- Supports the rear deck of a ride-on field machine across its full width, and the front edge of a hand-rail platform on each side.
- Datum: x from the machine's centreline, z up from the ground.
- Rests on two frame members 30 mm wide, centred at x = ±170, with their tops at z = 924.
- Plastic deck on top, underside at z = 954, held by 4.8 mm tapping screws at x = ±80, ±320 and ±560.
- Platforms: vertical M8 bolts through this piece at x = ±724 and ±884.
- Side tubes close both ends, with inner faces at x = ±942.
- The driver, 800 N, may stand anywhere on it.
- Welded into the frame; rain and mud.
- 60 a year.

Thirty millimetres lie between the supports and the deck, which sets the height. I use 30 × 30 × 2 square tube in S355, sawn to 1,884 mm so that it just fits between the side tubes.

The long span runs from a support's outer face at 185 mm to the side tube at 942 mm. The weak section is at the platform bolt at 724 mm, where the top and bottom walls are drilled. With 800 N there, the moment is 800 × 539 × 218/757 = 124 N m. The drilled section has a modulus of about 1.1 cm³, which gives about 115 MPa.

The bolt holes are 14 mm, to take welded sleeves that keep an M8 from crushing the tube. Six 4 mm pilots for the deck's screws pierce only the top wall, so the lower face stays closed to spray.

The model, in OpenSCAD:

```openscad
// Front deck tube. Here z runs along the tube, the brief's x, and +x is up; the origin is the tube's middle, on the centreline and 939 above the ground.

$fn = 96;

SIDES = [1, -1];  // right, left
CROSS = [30, 30, 2];
SIDE_X = 972;
TREAD_SCREWS = [80, 320, 560];
PLATFORM_BOLTS = [724, 884];

PILOT = 4;  // for the tapping screws
SLEEVE = 14;
eps = 1;

function both(sizes) = [for (size = sizes, s = SIDES) s * size];

z0 = 30 - SIDE_X;
z1 = SIDE_X - 30;
pilots = both(TREAD_SCREWS);
through = both(PLATFORM_BOLTS);

module oblong(w, h, radius) {
    offset(r = radius)
        square([w - 2 * radius, h - 2 * radius], center = true);
}

// A rolled hollow section, its first size along x.
module box_tube(section, length, start = 0) {
    w = section[0];
    h = section[1];
    wall = section[2];
    translate([0, 0, start])
        difference() {
            linear_extrude(length)
                oblong(w, h, 2 * wall);
            translate([0, 0, -eps])
                linear_extrude(length + 2 * eps)
                    oblong(w - 2 * wall, h - 2 * wall, wall);
        }
}

// Holes along x, from x0 to x1, at each height in spots.
module holes(d, x0, x1, spots) {
    for (z = spots)
        translate([x0, 0, z])
            rotate([90, 0, 90])
                cylinder(d = d, h = x1 - x0);
}

difference() {
    box_tube(CROSS, z1 - z0, z0);
    holes(PILOT, 0, CROSS[0], pilots);
    holes(SLEEVE, -CROSS[0], CROSS[0], through);
}
```
